At the bottom of a burette's wand we need a nozzle that ends the delivery tube and lets the reagent fall into a flask. Take the wand's lower end as datum.

The wand is a PP tube, 8 mm outside and 5 mm inside. The delivery tube is FEP, 2.5 mm outside with a 1.7 mm bore, and hangs loose inside the wand. During assembly it is drawn out below, fixed in the nozzle, and pushed back up with it. The wand is threaded nozzle first through a clip made for its 8 mm, so the nozzle must pass there too.

Flow reaches 1 mL/s, and a blocked outlet can raise the pressure to 1 bar. The liquids are water, ethanol, acids, dilute alkalis and common solvents, at 10 to 30 °C. We assemble by hand and can't shape tube ends hot. Annual quantity 1,500.

The nozzle must grip two tubes, both with plain cut ends, so both joints are push fits. PP suits most aqueous reagents and ethanol; aromatic and chlorinated solvents may swell it and need testing. Strongly oxidising acids, such as concentrated nitric, attack PP: before the nozzle meets these, it must be moulded in PFA instead, and both push fits tried in that material. It is injection moulded.

The delivery tube enters a socket 13 mm deep. Its mouth is 2.7 mm wide to guide the tube in. The lower 10 mm tapers from 2.4 to 2.2 mm and squeezes the 2.5 mm tube. A blocked outlet pushes on the tube with only 0.1 MPa x 4.9 mm² = 0.5 N.

A spigot 6 mm long holds the nozzle in the wand, 0.05 mm a side oversize, with three crush ribs for the bore's scatter. The shoulder below it is 6 mm across: it stops against the wand's end and still passes the clip.

Below the tube the bore starts at 1.8 mm, so it doesn't choke the flow, and narrows to 1.5. The outside tapers over 24 mm to 2.6 mm, because a wider end would carry a larger hanging drop.

The part in CadQuery (millimetres):

```python
"""Tip."""

from math import radians, tan
import cadquery as cq

PRESS_FIT, BITE = 0.047, 0.12  # on the radius: a plain press fit, and a crush rib
HOSE_D = 2.5
HOSE_GRIP = 2.3
WAND_BORE = 5
TIP_L, TIP_SPIGOT, TIP_SOCKET, TIP_GRIP = 24, 6, 13, 10


def spun(outline):
    """An outline of (r, z) turned about z."""
    points = [(0, outline[0][1]), *outline, (0, outline[-1][1])]
    return cq.Workplane("XZ").polyline(points).close().revolve(360, (0, 0, 0), (0, 1, 0))


def crush_ribs(radius, length):
    """Three ribs 1 across, their middles on this radius, that take up the scatter of a moulded push fit."""
    rib = cq.Solid.makeCone(0.5, 0.5 - length * tan(radians(0.5)), length)
    return cq.Workplane("XY").polarArray(radius, 60, 360, 3).eachpoint(rib)


tip = spun([(1.3, -TIP_L), (2.8, -8), (3, 0), (WAND_BORE / 2 + PRESS_FIT, 0), (WAND_BORE / 2 + PRESS_FIT, 3), (2.35, TIP_SPIGOT)])
tip = tip.union(crush_ribs(WAND_BORE / 2 + BITE - 0.5, TIP_SPIGOT - 2))
stop = TIP_SPIGOT - TIP_SOCKET
tip = tip.cut(spun([(0.75, -TIP_L), (0.92, stop), (HOSE_GRIP / 2 - 0.05, stop), (HOSE_GRIP / 2 + 0.04, stop + TIP_GRIP), (HOSE_D / 2 + 0.1, TIP_SPIGOT)]))

result = tip
```
